A wheel of 127 mm, 20 mm wide at its hub, stands through a 129 by 22 mm slot in a robot's floor plate and brings up water from wet concrete. We need a cover that keeps this out of the electronics around it. Measured from the wheel's centre, the plate's top is 18.6 mm down and the deck above is 101 mm up. Two bearing blocks flank the wheel: one 54 mm wide and 12 thick, its face 11.5 mm inward, and one 44 wide and 10 thick, its face 12 mm outward. Both stand on the plate, and their tops are 20 mm above the axle with 8 mm corner radii. The plate has M4 threads 148 mm apart, in line with the wheel. The cover goes on after the inner block; the wheel then comes from below and the outer block from the side. It bears only splashes. Thirty a year.

The cover has to close round two blocks of different width and still let the outer one slide in later. Bent sheet would need several pieces and sealed seams, so it is sintered nylon in one piece, with 2 mm walls.

An arch of 65 mm inside radius clears the wheel by 1.5 mm, and the inside width of 22 mm leaves 1 mm on each side of the hub. Below the axle the arch runs straight down to the plate.

Each side has an opening in the outline of its block with 0.3 mm of play, and a hood that laps 7 to 7.5 mm over the block, so spray has no way out but a slit 0.3 mm wide and at least 7 mm deep, square to the plane in which the wheel throws it. A little water can still creep through onto the plate. The hoods are open below: the cover drops over the inner block, and the outer one slides in past a 0.5 mm chamfer. Two ears, 3 mm thick, take the M4 screws.

The model, in CadQuery:

```python
"""Wheel guard. The origin is the wheel's centre; y points up, and z outward along the axle."""

import cadquery as cq

CLEAR = {2: 2.4, 3: 3.4, 4: 4.5, 5: 5.5}  # ISO 273 medium
FLOOR_Z = 37
FLOOR_T = 7.94
FLOOR_TOP = FLOOR_Z + FLOOR_T
WHEEL_D = 127
AXLE_Z = WHEEL_D / 2
WHEEL_SLOT = (129, 22)
GUARD = (65, WHEEL_SLOT[1], 2)  # keeps what a wheel carries up off the electronics: radius and width inside, wall
GUARD_HOOD = (8, 0.3)  # laps over each bearing block against splash: length, play
GUARD_EAR = (12, 3)
GUARD_SCREWS = 148
BRACKET_BLOCK = (54, 12, 42)  # wide, thick, between its screws
OUTER_BLOCK = (44, 10, 32)  # slides in from the side: wide, thick, between its screws
BLOCK_FOOT = AXLE_Z - FLOOR_TOP  # below the axle
BLOCK_TOP = 20
BLOCK_CORNER = 8
EDGE = 0.5  # lead-in

radius, width, wall = GUARD
lap, play = GUARD_HOOD


def arch(grow):
    r = radius + grow
    depth = width + 2 * grow
    return (
        cq.Workplane("XY", origin=(0, 0, -depth / 2))
        .moveTo(-r, -BLOCK_FOOT)
        .lineTo(r, -BLOCK_FOOT)
        .lineTo(r, 0)
        .threePointArc((0, r), (-r, 0))
        .close()
        .extrude(depth)
    )


def hood(wide, side, grow):
    gap = play + grow
    top = BLOCK_TOP + gap
    return (
        cq.Workplane("XY")
        .center(0, (top - BLOCK_FOOT) / 2)
        .rect(wide + 2 * gap, top + BLOCK_FOOT)
        .extrude(side * (width / 2 + lap))
        .edges("|Z")
        .edges(">Y")
        .fillet(BLOCK_CORNER + gap)
    )


def body(grow):
    return (
        arch(grow)
        .union(hood(BRACKET_BLOCK[0], -1, grow))
        .union(hood(OUTER_BLOCK[0], 1, grow))
    )


ears = (
    cq.Workplane("XZ", origin=(0, -BLOCK_FOOT, 0))
    .slot2D(GUARD_SCREWS + GUARD_EAR[0], GUARD_EAR[0])
    .pushPoints([(-GUARD_SCREWS / 2, 0), (GUARD_SCREWS / 2, 0)])
    .circle(CLEAR[4] / 2)
    .extrude(-GUARD_EAR[1])
)

guard = body(wall).union(ears).cut(body(0))
guard = (
    guard.faces(">Z")
    .edges()
    .filter(lambda e: e.Length() > 2 * wall)
    .chamfer(EDGE)
)

result = guard
```
